- Two sliding glass doors need their top edges held upright, yet must come out by hand for washing.
- Datum: z = 0 at the underside of the lintel, measured downwards; y = 0 at the tank's front face.
- The lintel is a glass edge from y = 0 to 4, with an aluminium ledge 1 mm higher behind it. The side panes are 492 mm apart.
- Doors: 269 mm wide, 225 mm high, 4 mm thick, top edges at z = 8 when seated. Outer door at y = 1.6 to 5.6, inner at 7.6 to 11.6.
- To come out, a door must rise more than 4.5 mm, then swing its lower edge forwards until its back face passes y = 0.
- Loads: a 100 N hand pushing up; 100 N against a door.
- Damp air, 20 to 40 °C.
- Yearly need: 1,000, with no die to be paid for.

The depth decides this part. It must hold a seated door and still leave room above to lift it. Stock PVC track 13.5 mm high, with a 1.5 mm web, gives grooves 12 mm deep. A seated door stands 13.5 − 8 = 5.5 mm inside and can rise 6.5 mm, 2 mm more than it needs.

The grooves are 4.8 mm wide for 4 mm glass. Fully raised, that play lets the lower edge swing about 14 mm, enough for the inner door to come out past the front face. There is no runner, since no weight rests here.

If a door's whole width shares a 100 N push, half of it at the mouth of a 1.2 mm lip gives 50 × 12 / (269 × 1.2² / 6) = 9 MPa.

Sawn to 491 mm, the track has 0.5 mm at each end to grow. Tape to the ledge holds it. An upward push centres on y = 6.6, behind the glass edge, so the glass and, through the tape, the ledge share it.

The model, in CadQuery:

```python
"""Upper track, drawn mouth up: z = 0 is the face that meets the lintel, y = 0 is mid-width, 6.6 mm behind the tank's front face."""

import cadquery as cq

GLASS = 4
TANK_W = 500
INSIDE_W = TANK_W - 2 * GLASS
GROOVE, WALL, WEB, EDGE_R = 4.8, 1.2, 1.5, 0.4
UPPER_H = 13.5  # leaves room to lift a door and swing it out over the lower track
RUNNER_R = 1  # half-round bead that a door rides on, in the lower track only
CUT_PLAY = 0.5  # at each end of a sawn length that goes between two faces
LANE = GROOVE + WALL
TRACK_W = 2 * LANE + WALL
TRACK_L = INSIDE_W - 2 * CUT_PLAY
height = UPPER_H
length = TRACK_L
runners = False

grooves = [(-LANE / 2, WEB), (LANE / 2, WEB)]

result = (
    cq.Workplane("XY")
    .box(length, TRACK_W, height, centered=(True, True, False))
    .faces(">Z")
    .workplane()
    .rarray(1, LANE, 1, 2)
    .rect(length, GROOVE)
    .cutBlind(WEB - height)
    .edges("|X and (not <Z)")
    .fillet(EDGE_R)
)
if runners:
    beads = (
        cq.Workplane("YZ")
        .pushPoints(grooves)
        .circle(RUNNER_R)
        .extrude(length / 2, both=True)
    )
    result = result.union(beads)
```
